A customer switches a drone's battery on with a thumb, through a cap on a small tactile switch. Design the cap; 300 a year are needed.

Datum: top of the switch's plunger, unpressed, z 0, mm.

- The plunger is 3.5 across, moves 0.25 and needs 3.5 N. The cap is glued to it.
- The lid above has a hole of 13.6. Its underside is at z 1.2, and a raised ring round the hole ends at z 3.3.
- Two posts, 4 across, stand 10 either side of the centre under the lid.
- The cap goes into the lid from below, before the switch.
- A flat object lying on the ring must not press it.
- The lid must never hold the switch down, and the cap must not fall out if the glue fails.

The cap is a plain disc with a flange, printed in PA12 powder along with the other nylon pieces, as so small a run needs no tool.

The body is 13 mm across, a good size for a thumb, with 0.3 mm of play all round in the hole. Its top is at z 2.8, which is 0.5 below the ring, so a flat object rests on the ring and a thumb still reaches the cap. The top edge is bevelled.

The flange is 15 mm across, wider than the hole, and keeps the cap in if the glue lets go. It clears the posts by 0.5. It is 0.8 thick, so 0.4 stays free under the lid. That gap matters: a flange that touched the lid would press on the plunger all the time. The underside is flat, for the glue and for the 3.5 N.

CAD program (FreeCAD, mm):

```python
"""Button. A cap on the switch's plunger, sunk in the cover's ring. Its flange stands clear of the cover, so that the cover can't hold the switch pressed.
The top of the unpressed plunger, z 0 in the brief, is at z 83 here."""

import FreeCAD as App
import Part
from FreeCAD import Vector

LID_TOP = 85.4
BUTTON_D = 13
RING_H = 0.9
BUTTON_SUNK = 0.5
BUTTON_FLANGE = 0.8
KEY_BOARD_T = 1
KEY_Z = 80
PLUNGER_H = 2

under, top = KEY_Z + KEY_BOARD_T + PLUNGER_H, LID_TOP + RING_H - BUTTON_SUNK
flange_top = under + BUTTON_FLANGE

flange = Part.makeCylinder(BUTTON_D / 2 + 1, BUTTON_FLANGE, Vector(0, 0, under))
cap = Part.makeCylinder(BUTTON_D / 2, top - 0.5 - flange_top, Vector(0, 0, flange_top))
bevel = Part.makeCone(BUTTON_D / 2, BUTTON_D / 2 - 1, 0.5, Vector(0, 0, top - 0.5))
button = flange.multiFuse([cap, bevel]).removeSplitter()

result = button
Part.show(result)
```
